- The cast upper arm of a robot has a slot, 60 mm wide, in its top, through which a cable bundle rises. This part ties the slot's sides together, holds the bundle and backs a belt's tensioning screw.
- Datum: elbow axis, x toward the shoulder; arm's top face z = 0.
- Arm: M4 threads, 7 mm deep, at (25, ±37) and (56, ±37).
- Bundle clamp: flat back at x = 69, bundle at y = 0, M4 screw at y = −15, z = 32.
- Tensioning screw: M4, along x at y = 14, z = 8.5. It pushes a motor toward the shoulder with up to 150 N.
- Twist in the arm: up to about 100 N·m in fast swings, of which the casting bears most.
- Room: from x = 18 (a cable guide), y ±44, z up to 40. The belt runs below z = 0.
- 150 a year, under a closed cover.

Three jobs meet within 50 mm, so one bent sheet takes them all. Its foot, 50 × 86 mm, lies across the slot and is screwed down on both sides. As a flat plate it is stiff in its own plane, which is what keeps the slot's sides from sliding past each other when the arm twists.

The end toward the shoulder is bent up to 38 mm. Its face at x = 69 carries the clamp, with a Ø4.5 hole for the screw, and a pressed-in M4 nut takes the tensioning screw. That screw acts only about 6.5 mm above the foot: 150 N × 6.5 mm = 975 N·mm. Even if just 20 mm of the 2 mm sheet's width bears it, the stress is 73 MPa, which DC01 takes.

The outline is laser-cut, the holes are drilled in a jig, and the part is zinc-plated. The upright's corners are cut off by 20 mm.

The model, in CadQuery:

```python
"""Riser bracket. It ties the sides of the arm's open top together, holds the harness midway between the belt's strands, and backs the jack screw.
Here x = 0 is the shoulder axis, so the elbow axis lies at x = -275; z = 0 is the arm's top face."""

import cadquery as cq

SHEET, SHEET_R = 2, 2                       # steel sheet and its inner bend radius
CLEAR = {3: 3.4, 4: 4.5, 5: 5.5}


def both_sides(*points):
    return [(x, way * y) for x, y in points for way in (1, -1)]


JACK_AT = (14, 8.5)
CLINCH = {3: (6.3, 1.5, 4.2), 4: (7.9, 2, 5.4)}         # self-clinching nuts: body, height, hole
CLAMP_W = 12
CLAMP_REACH = 15
RISER = (-256, -206, 86, 32)                # bracket across the upper arm's open top: front, face of its mast, width, height of its clamp
RISER_SCREWS, RISER_CORNERS = both_sides((-250, 37), (-219, 37)), (20, 2)

front, face, width, clamp_z = RISER
top = clamp_z + CLAMP_W / 2

# bent sheet
part = (
    cq.Workplane("XZ")
    .polyline([(front, 0), (face, 0), (face, top), (face - SHEET, top), (face - SHEET, SHEET), (front, SHEET)])
    .close()
    .extrude(width / 2, both=True)
    .edges(cq.selectors.NearestToPointSelector((face - SHEET, 0, SHEET)))
    .fillet(SHEET_R)
    .edges(cq.selectors.NearestToPointSelector((face, 0, 0)))
    .fillet(SHEET_R + SHEET)
)

# corners of the mast and the foot
part = part.edges("|X").edges(">Z").chamfer(RISER_CORNERS[0])
part = part.edges("|Z").edges("<X").chamfer(RISER_CORNERS[1])

# foot screws
part = part.cut(cq.Workplane("XY").pushPoints(RISER_SCREWS).circle(CLEAR[4] / 2).extrude(SHEET))

# clamp screw and jack nut
mast = cq.Workplane("YZ", origin=(face, 0, 0))
part = part.cut(mast.center(-CLAMP_REACH, clamp_z).circle(CLEAR[4] / 2).extrude(-SHEET))
part = part.cut(
    cq.Workplane("YZ", origin=(face, 0, 0)).center(*JACK_AT).circle(CLINCH[4][2] / 2).extrude(-SHEET)
)

result = part
```
